A drone's safety switch, a box of 18 × 46 × 9 mm and 12 g, has to sit on top of one round 25 mm arm, close to the hub, where a gloved finger can reach it. Measured along the arm from the hub's centre and up from the arm's axis, the middle of the switch's underside lies at 117 mm and 23 mm, its short side runs along the arm, and it leans 20° to face outward; the hub's top plate, 18 to 20 mm above that axis, ends at 109 mm, and the arm beyond is free as far as 170 mm. The arm may not be drilled; a finger presses with about 20 N toward the hub, in the open air, and each year's 100 aircraft take one apiece.

A round saddle below and a sloping seat above are awkward to machine, and 100 a year don't pay for a mould. I print the bracket in PA12 powder, which needs no tool.

The seat slopes at 20° and is 18 mm wide and about 15 mm long, enough for double-sided tape under the switch. Beyond it the bracket drops to a low tail, 2.5 mm thick over the top of the arm. Two cable ties go round tail and tube there, so the arm stays undrilled and the ties stay clear of the switch.

The saddle follows the tube's 12.5 mm radius, which stops the bracket from rocking. It starts at 111 mm, 2 mm from the hub plate. If a hard press makes the ties slip, the plate's edge stops the bracket.

The part in build123d (millimetres):

```python
"""Switch bracket. A saddle on the arm, which runs along x, with a leaning seat for the switch."""

import math
from build123d import *

TUBE_D = 25
TUBE_R = TUBE_D / 2
SWITCH_R = 117
SWITCH_Z = 23
SWITCH_LEAN = 20
BRACKET_IN = 111
BRACKET_OUT = 149
BRACKET_W = 18
BRACKET_TOP = 15

slope = math.tan(math.radians(SWITCH_LEAN))
lip = SWITCH_R + 8
with BuildPart() as bracket:
    with BuildSketch(Plane.XZ):
        Polygon((BRACKET_IN, 9.5), (BRACKET_OUT, 9.5), (BRACKET_OUT, BRACKET_TOP), (lip, BRACKET_TOP), (lip, SWITCH_Z - slope * (lip - SWITCH_R)),
                (BRACKET_IN, SWITCH_Z + slope * (SWITCH_R - BRACKET_IN)), align=None)
    extrude(amount=BRACKET_W / 2, both=True)
    fillet(bracket.edges().filter_by(Axis.Z).group_by(Axis.X)[-1], 2)
    Cylinder(TUBE_R, 3 * BRACKET_OUT, rotation=(0, 90, 0), mode=Mode.SUBTRACT)

result = bracket.part
```
